A robot's hinge needs a bearing on its idle side that stays free when its screw is tightened fully. The datum is the outer face of the fixed arm. An M3 screw comes out of it, and a lock nut 5.5 mm across flats closes the stack. The swinging arm starts 0.8 mm from the datum, is 3 mm thick and has a 4.5 mm hole, countersunk to 5 mm on the side toward the fixed arm. It swings 90 degrees each way, slowly and without lubrication, under 8 N across the axis. Both arms are of a brittle plastic, and the screw clamps at about 250 N. Ninety a year are needed, for indoor use.

If the nut clamped the arms themselves, the joint would bind or rattle. This bush takes the clamp load instead. It is 4.0 mm long, against the 3.8 mm from the fixed arm to the far side of the swinging one, so 0.2 mm stays free under the nut.

A 7 mm flange, 0.7 mm thick, spreads the clamp over the brittle fixed arm and is also the thrust washer in the 0.8 mm gap. The journal is 4.4 mm, 0.1 mm under the arm's hole, at 8 / (4.4 × 3) = 0.6 MPa. The 3.05 mm bore centres on the screw and leaves a wall of almost 0.7 mm.

Free-cutting brass runs dry against plastic and turns cleanly, with journal, flange and bore in one chucking, so they are concentric. The 0.2 mm radius at the flange is the tool's nose and fits inside the arm's countersink.

CAD program (CadQuery, mm):

```python
"""Pivot bush. The flange spreads the clamp over the fixed arm and is the swinging arm's thrust washer."""

import cadquery as cq

SHEET = 3
ARM_PLAY = 0.8
SCREW_FIT = 3.05
JOURNAL_D = 4.4
FLANGE_D = 7
FLANGE_T = 0.7
PIVOT_FLOAT = 0.2
BUSH_L = ARM_PLAY + SHEET + PIVOT_FLOAT
TURNED_CHAMFER, TOOL_NOSE = 0.15, 0.2

bush = (
    cq.Workplane("XY")
    .circle(FLANGE_D / 2)
    .extrude(FLANGE_T)
    .faces(">Z")
    .workplane()
    .circle(JOURNAL_D / 2)
    .extrude(BUSH_L - FLANGE_T)
)
bush = (
    bush.faces("|Z")
    .faces(">Z[1]")
    .edges(cq.selectors.RadiusNthSelector(0))
    .fillet(TOOL_NOSE)
)
bush = bush.faces(">Z").edges().chamfer(TURNED_CHAMFER)

result = (
    bush.faces(">Z")
    .workplane()
    .cskHole(SCREW_FIT, SCREW_FIT + 2 * TURNED_CHAMFER, 90)
)
```
